On the lower end of a motor's stator, 18 coils of 0.56 mm wire must be kept off the steel at 325 V and 100 °C, and later potted. The core is Ø92 with a Ø58 bore; its 5.2 mm teeth stand every 20° from 0°, coils lie from radius 31.3 to 40.7, and slots end at 41.7. Angles run anticlockwise seen from the core, depths from its end face: two Ø2 holes at radius 43.3 (0°, 180°); a 7 mm wide housing keyway at 75°, ending at radius 49, which must clock the stator; a 1 mm sensor board lying 6 mm down, held at radius 43.5 (124°, 174°, 205°) with no metal path to the core; and, outside the coils, wire splices 3 mm wide at 20°, 60° and 100° and a 13 mm wide thermostat at 140°. Yearly need: 1,000.

So many small features on one insulating plate call for a moulding. PBT with 30 % glass in a V0 grade stands the heat, and the mould parts on top of the plate.

The plate is 1.5 mm thick. Each tooth carries a crown with 0.5 mm rounded edges, which holds the wire 2 mm off the steel and spares its enamel. Cheeks 3 mm high keep the end turns in place. The outer cheek is left off seven teeth, where splices, thermostat and board posts need the room.

Two Ø1.9 pegs place the part on the core. A 6.8 mm lug leaves 0.1 mm a side in the keyway. Pairs of ribs cradle the splices and the thermostat, with 0.1 mm of play.

Three Ø4.4 posts with 1° of draft reach down 6 mm to the board. Their screw holes are 5 mm deep and end 1 mm short of the core, so a screw cannot touch it.

The model, in CadQuery:

```python
"""Lead insulator."""

from math import cos, radians, sin, tan
import cadquery as cq

KEYWAY_ANGLE, KEYWAY_R = 75, 45.5  # clocks the stator by the lug of its lead insulator
POCKET_W = 7
SLOTS, STATOR_D, STATOR_BORE = 18, 92, 58
STACK_Z = 22
HALF_SLOT = 180 / SLOTS
TOOTH_W, MOUTH_W, SLOT_CORNER, TIP_CORNER = 5.2, 2.4, 0.8, 0.5
TIP_R, WEDGE_R, SLOT_R = 30, 30.8, 41.7  # along the slot: end of the mouth, root of the tips, bottom
PEGS, PEG_R, PEG_HOLE, PEG_L = 2, 43.3, 2, 1.5  # locate the insulators on the stack; their holes lie behind the teeth's roots, where the flux parts
COIL_R = (31.3, 40.7)
POTTING_Z = 16
LEAD_OUT, LEAD_OUT_ANGLES = (4.5, 3, 3), (20, 60, 100)  # on a coil of U, V and W
THERMOSTAT, THERMOSTAT_ANGLE = (4.5, 13, 2.4), 140
MOULD_PLAY = 0.1  # a side at the rim and the lug; half of that a side on the pegs and in the cradles
INSULATOR_T, INSULATOR_BORE, CROWN = 1.5, 58.4, 0.5  # the wire runs over a round crown on each tooth
COIL_RISE = INSULATOR_T + CROWN
CHEEK_T, CHEEK_H, RIB_T, RIB_L = 1.2, 3, 1, 2.8  # cheeks keep the end turns, ribs cradle the lead-outs and the thermostat
POST_D, POST_DRAFT, POST_R, POST_ANGLES = 4.4, 1, 43.5, (124, 174, 205)  # carry the Hall board beside and between its sockets
POST_HOLE, POST_DEPTH = 1.7, 5


def polar(radius, angle, across=0):
    """The place at a radius and an angle, and so far across that ray, turned along the ray."""
    a = radians(angle)
    point = (radius * cos(a) - across * sin(a), radius * sin(a) + across * cos(a), 0)
    return cq.Location(cq.Vector(*point), cq.Vector(0, 0, 1), angle)


def flank(x):
    """Half the width of a slot that lies along +x."""
    return x * tan(radians(HALF_SLOT)) - TOOTH_W / 2 / cos(radians(HALF_SLOT))


def mirrored(side):
    """The corners of one side of a slot, and those of the other before them."""
    return [(x, -y) for x, y in side] + side[::-1]


TIP_ROOT = (WEDGE_R, flank(WEDGE_R))


def slot_corners():
    return mirrored([(STATOR_BORE / 2 - 1, MOUTH_W / 2), (TIP_R, MOUTH_W / 2), TIP_ROOT, (SLOT_R, flank(SLOT_R))])


def stator_slots(height):
    slot = (
        cq.Workplane("XY")
        .polyline(slot_corners())
        .close()
        .extrude(height)
        .edges("|Z and >X")
        .fillet(SLOT_CORNER)
    )
    slot = slot.edges("|Z").filter(lambda e: abs(e.Center().x - WEDGE_R) < 0.01).fillet(TIP_CORNER)
    return (
        cq.Workplane("XY")
        .polarArray(0, HALF_SLOT, 360, SLOTS)
        .eachpoint(lambda loc: slot.val().moved(loc), True)
    )


def insulator(outside, bare_teeth=()):
    """Covers an end of the stack, which lies at z = 0. Each tooth has a crown between two cheeks; bare teeth have no outer cheek."""
    cap = (
        cq.Workplane("XY")
        .circle(outside / 2 - MOULD_PLAY)
        .circle(INSULATOR_BORE / 2)
        .extrude(INSULATOR_T)
        .cut(stator_slots(INSULATOR_T))
    )
    crown = (
        cq.Workplane("XY", origin=(COIL_R[0], 0, 0))
        .box(COIL_R[1] - COIL_R[0], TOOTH_W, COIL_RISE, centered=(False, True, False))
        .edges("|X and >Z")
        .fillet(CROWN)
    )
    crowns = (
        cq.Workplane("XY")
        .polarArray(0, 0, 360, SLOTS)
        .eachpoint(lambda loc: crown.val().moved(loc), True)
    )
    teeth = range(0, 360, 360 // SLOTS)
    cheeks = (
        cq.Workplane("XY", origin=(0, 0, INSULATOR_T))
        .pushPoints(
            [polar(COIL_R[0] - CHEEK_T / 2, -a) for a in teeth]
            + [polar(COIL_R[1] + CHEEK_T / 2, -a) for a in teeth if a not in bare_teeth]
        )
        .rect(CHEEK_T, TOOTH_W)
        .extrude(CHEEK_H)
    )
    pegs = (
        cq.Workplane("XY")
        .polarArray(PEG_R, 0, 360, PEGS)
        .circle(PEG_HOLE / 2 - MOULD_PLAY / 2)
        .extrude(-PEG_L)
    )
    return cap.union(crowns).union(cheeks).union(pegs)


def make_lead_insulator():
    """The lower one, drawn upside down. It clocks the stator in the housing, and places the lead-outs, the thermostat and the Hall board."""
    cradles = [*[(a, LEAD_OUT[1]) for a in LEAD_OUT_ANGLES], (THERMOSTAT_ANGLE, THERMOSTAT[1])]
    post_h, beside_posts = STACK_Z - POTTING_Z - INSULATOR_T, [round(a / (2 * HALF_SLOT)) * 2 * HALF_SLOT for a in POST_ANGLES]
    cap = insulator(STATOR_D, [*beside_posts, *[a for a, _ in cradles]])

    lug_w = POCKET_W - 2 * MOULD_PLAY
    lug = (
        cq.Workplane("XY")
        .pushPoints([polar(KEYWAY_R - 1, -KEYWAY_ANGLE)])
        .slot2D(2 + lug_w, lug_w)
        .extrude(INSULATOR_T)
        .cut(cq.Workplane("XY").circle(SLOT_R + 1).extrude(INSULATOR_T))
    )
    ribs = (
        cq.Workplane("XY", origin=(0, 0, INSULATOR_T))
        .pushPoints([
            polar(POST_R, -angle, side * (width + MOULD_PLAY + RIB_T) / 2)
            for angle, width in cradles
            for side in (-1, 1)
        ])
        .rect(RIB_L, RIB_T)
        .extrude(CHEEK_H)
    )
    post_places = [polar(POST_R, -a) for a in POST_ANGLES]
    posts = (
        cq.Workplane("XY", origin=(0, 0, INSULATOR_T))
        .pushPoints(post_places)
        .circle(POST_D / 2)
        .extrude(post_h, taper=POST_DRAFT)
    )
    holes = (
        cq.Workplane("XY", origin=(0, 0, STACK_Z - POTTING_Z))
        .pushPoints(post_places)
        .circle(POST_HOLE / 2)
        .extrude(-POST_DEPTH)
    )
    return cap.union(lug).union(ribs).union(posts).cut(holes)


result = make_lead_insulator()
```
